The probe cable of a survey boat, 6 mm thick, winds onto this part; it must store 11 m. It turns on an 18 mm shaft. Its port end meets a flange that drives it with 4.6 N·m, and 6.5 N·m for a moment at starting, by four 4.2 mm screws on a 51 mm radius. On its starboard end sits an open cage, held by four 3.5 mm screws on a 75 mm radius. The cable's inner end has to get from the winding to a plug beside the shaft inside that cage. Below, the cable runs through a guide slot 87 mm long, whose middle is 68 mm ahead of the axis, and it should hang plumb from the outermost layer. The line pulls up to 74 N, and 105 N in that moment. Keep the outside under 200 mm. Wet, salty, sunny; ten yearly.

The slot fixes the winding: outer layer at 68 mm radius, 87 mm wide. Fourteen turns fit side by side. Two layers at 62 and 68 mm hold 11.4 m, so the barrel is 118 mm across.

The barrel's wall is 3 mm. Two layers at about 70 N press it with 140 / (6 x 3) = 8 MPa, low for PA12; whether it stays round when wound tight is to be tested. The starboard flange is part of it, 4 mm thick and 168 mm across, 13 mm higher than the cable. The cage's screws go in from the cable's side. Raised heads would stand nearly 3 mm out of the flange at 72 to 78 mm radius, where the turn beside it would catch on them as it leaves the drum. So the four 3.9 mm holes are countersunk on that side to 8.2 mm at 90 degrees, for countersunk screws; that leaves 1.85 mm of the flange under the heads.

Four 11 mm bosses inside the barrel take the port flange's screws. At 51 mm radius even 6.5 N·m loads each with only 32 N.

The cable enters through a 9 mm hole that slants along the winding direction, so it is not kinked, and leaves through a 26 mm opening by the hub. Slanted holes and inner bosses would complicate any mould, so it is sintered from nylon powder.

CAD program (CadQuery, mm):

```python
"""Spool. z runs along the shaft toward starboard, and the port end is at z = -212; the names in _Y are values on z, and PORT is only the direction -y, across the shaft."""

import cadquery as cq

PORT = (0, -1, 0)

SHAFT_D = 18
FLANGE_D = 168
BARREL_D = 118
FLANGE_Y = -216
MID_Y = -125
FLANGE_T = 4
FLANGE_SCREW_R = 51
CAGE_SCREW_R = 75
CAGE_SINK = (3.9, 8.2)  # hole, countersink
ENTRY_Y, ENTRY_TURN, ENTRY_R = FLANGE_Y + FLANGE_T + 7, 242, 48  # the first layer starts at the port flange, so the second ends there

HUB_R = SHAFT_D / 2 + 0.2  # a printed bore slides on the shaft

r, start, end = BARREL_D / 2, FLANGE_Y + FLANGE_T, MID_Y + FLANGE_T

spool = (
    cq.Workplane("XZ")
    .polyline([
        (r - 3, start),
        (r, start),
        (r, MID_Y),
        (FLANGE_D / 2, MID_Y),
        (FLANGE_D / 2, end),
        (HUB_R + 0.2, end),
        (HUB_R + 0.2, MID_Y),
        (r - 3, MID_Y),
    ])
    .close()
    .revolve(360, (0, 0, 0), (0, 1, 0))
    .edges(cq.selectors.RadiusNthSelector(-1))
    .fillet(1)
)

screws = cq.Workplane("XY", origin=(0, 0, start)).polarArray(FLANGE_SCREW_R, 0, 360, 4)
spool = spool.union(screws.circle(11 / 2).extrude(22))
spool = spool.cut(screws.circle(3.3 / 2).extrude(18))

# sunk on the cable's side, so that no turn catches on a head
cable_side = cq.Plane(origin=(0, 0, MID_Y), xDir=(1, 0, 0), normal=(0, 0, -1))
spool = (
    spool.copyWorkplane(cq.Workplane(cable_side))
    .polarArray(CAGE_SCREW_R, 0, 360, 4)
    .cskHole(CAGE_SINK[0], CAGE_SINK[1], 90, depth=FLANGE_T)
)

# the cable's way to the hub
spool = spool.cut(cq.Workplane("XY", origin=(26, 0, MID_Y)).circle(26 / 2).extrude(FLANGE_T))

# it enters the barrel at a slant
entry = (
    cq.Workplane(cq.Plane(origin=(ENTRY_R, 0, ENTRY_Y), xDir=(1, 0, 0), normal=PORT))
    .circle(9 / 2)
    .extrude(r)
    .rotate((0, 0, 0), (0, 0, 1), ENTRY_TURN)
)
spool = spool.cut(entry)

result = spool
```
